We need a seat for the inductive switch that tells the truck its forks are low enough to travel fast. 300 a year, dry indoor use.

Coordinates in mm from the truck's centreline, fork heel and floor. The switch measures 40 x 26 x 12 and weighs 30 g. Its underside is at z 328, and its two M4 screws are at x -251 and -225, y -165.5. Its sensing face is at y -147.5. The carriage's steel arm passes at y -145, between x -255 and -230, and must never touch the seat.

The only thing to mount on is the left mast column, whose front face is at y -155 from x -310 to -260. A bulkhead stands at y -220. The gap to the arm must hold within about 1 mm, since the switch's range is 4 mm.

The switch sits wholly inboard of the column, so the pad is a short cantilever. It lies along the column's face for 40 mm, where it is welded, and reaches 44 mm past the column's edge to x -216, 2 mm beyond the switch.

S355 plate 12 mm thick is far stiffer than 30 g needs. It gives the weld something to hold and takes M4 threads directly: a 20 mm screw passes the 12 mm switch and has 8 mm left in the pad.

The pad is 25 mm deep. Its edge lies on the column's face, 10 mm from the passing arm and 7.5 mm behind the sensing face. The blank is laser cut with two rounded corners, then drilled and tapped.

The model, in build123d:

```python
"""Switch pad. x and y are the truck's; z is from the pad's underside, 316 above the floor."""

import math
from build123d import *

def sin(degrees):
    return math.sin(math.radians(degrees))


def tan(degrees):
    return math.tan(math.radians(degrees))


def pair(x, y):
    return [(-x, y), (x, y)]


def moved(points, x, y):
    return [(px + x, py + y) for px, py in points]


arm_front = -145
mast_y = -104.5
column_d = 101
switch_x, switch_box, switch_screws, switch_gap = 238, (40, 26, 12), pair(13, -5), 2.5
switch_pad = (84, 25, 12)
column_front = mast_y - column_d / 2
CUT = Mode.SUBTRACT


def on(z, points):
    return [Pos(x, y, z) for x, y in points]


def outline(corners):
    """A face through corners (x, y) or (x, y, radius)."""
    spans = []
    for before, here, after in zip([corners[-1], *corners], corners, [*corners[1:], corners[0]]):
        point = Vector(*here[:2])
        if len(here) == 2:
            spans.append([point])
            continue
        back, ahead = (Vector(*before[:2]) - point).normalized(), (Vector(*after[:2]) - point).normalized()
        half = back.get_angle(ahead) / 2
        reach = here[2] / tan(half)
        spans.append([point + back * reach, point + (back + ahead).normalized() * (here[2] / sin(half) - here[2]), point + ahead * reach])
    edges = []
    for span, following in zip(spans, [*spans[1:], spans[0]]):
        if len(span) == 3:
            edges.append(Edge.make_three_point_arc(*span))
        if (following[0] - span[-1]).length > 1e-5:
            edges.append(Edge.make_line(span[-1], following[0]))
    face = Face(Wire(edges))
    return face if face.normal_at().Z > 0 else -face


def spun(profile):
    """The solid of a profile (r, z) about z."""
    return Solid.revolve(Plane.XZ * outline(profile), 360, Axis.Z)


def bore(places, profile):
    with Locations(*places):
        add(spun(profile), mode=CUT)


def drill(places, d, depth, point=False):
    bore(places, [(0, 0), (0, -depth - point * 0.3 * d), (d / 2, -depth), (d / 2, 0)])


lower_switch, upper_switch = pair(switch_x, arm_front - switch_gap - switch_box[1] / 2)

w, l, t = switch_pad
inner = lower_switch[0] + switch_box[0] / 2 + 2
with BuildPart() as pad:
    extrude(outline([(inner - w, column_front), (inner - w, column_front - l, 6), (inner, column_front - l, 6), (inner, column_front)]), t)
    drill(on(t, moved(switch_screws, *lower_switch)), 4, t)

result = pad.part
```
